A plate closes each end of a magnet rotor that turns at up to 5,000 rpm.

- It keeps the magnets, which lie between radii 13 and 25.4 mm, from moving endwise, and must not short their field.
- Shaft: 20 mm, with a 4 mm key whose top stands 11.5 mm from the axis. The finished pack slides on over this key.
- Eight 3 mm rods at radius 21, every 45° from the key, are riveted over the plate.
- A 100 N spring washer presses on the rear plate, near the shaft.
- The stator's bore round it is 56 mm.
- The rotor is balanced by taking metal from these plates.
- Number needed: 60,000 a year.

Ordinary steel across the magnets' ends would short their field, so the plate is non-magnetic 304 stainless. It is a flat part with holes, blanked and pierced in one compound die and then tumbled.

At 54 mm across it covers the magnets fully and stays 1 mm clear of the stator's bore all round. The 2.5 mm thickness gives the balancing drill something to remove and the rivet heads a firm seat.

The bore is 20.1 mm, with a keyway 4.04 mm wide that reaches 11.8 mm from the axis, so the riveted pack passes over the key. The eight rod holes are 3.1 mm. Both ends use the same plate.

The model, in CadQuery:

```python
"""Rotor plate."""

from math import cos, radians, sin
import cadquery as cq


def polar(r, *angles):
    return [(r * cos(radians(a)), r * sin(radians(a))) for a in angles]


def every(count, first=0):
    return [first + k * 360 / count for k in range(count)]


POLES = 8
ROD_D, RODS = 3, polar(21, *every(POLES))
PLATE_D = 54
PLATE_T = 2.5
KEY_W = 4
KEYWAY = 1.8
ROTOR_D = 20


def keyed_bore(d, play=0.0):
    """A bore with its DIN 6885 keyway toward +X."""
    key = (
        cq.Workplane("XY")
        .box(d / 2 + KEYWAY, KEY_W + 0.04, PLATE_T, centered=(False, True, False))
        .edges("|Z and >X")
        .fillet(0.3)
    )
    return cq.Workplane("XY").circle((d + play) / 2).extrude(PLATE_T).union(key)


plate = (
    cq.Workplane("XY")
    .circle(PLATE_D / 2)
    .pushPoints(RODS)
    .circle(ROD_D / 2 + 0.05)
    .extrude(PLATE_T)
    .cut(keyed_bore(ROTOR_D, 0.1))
)

result = plate
```
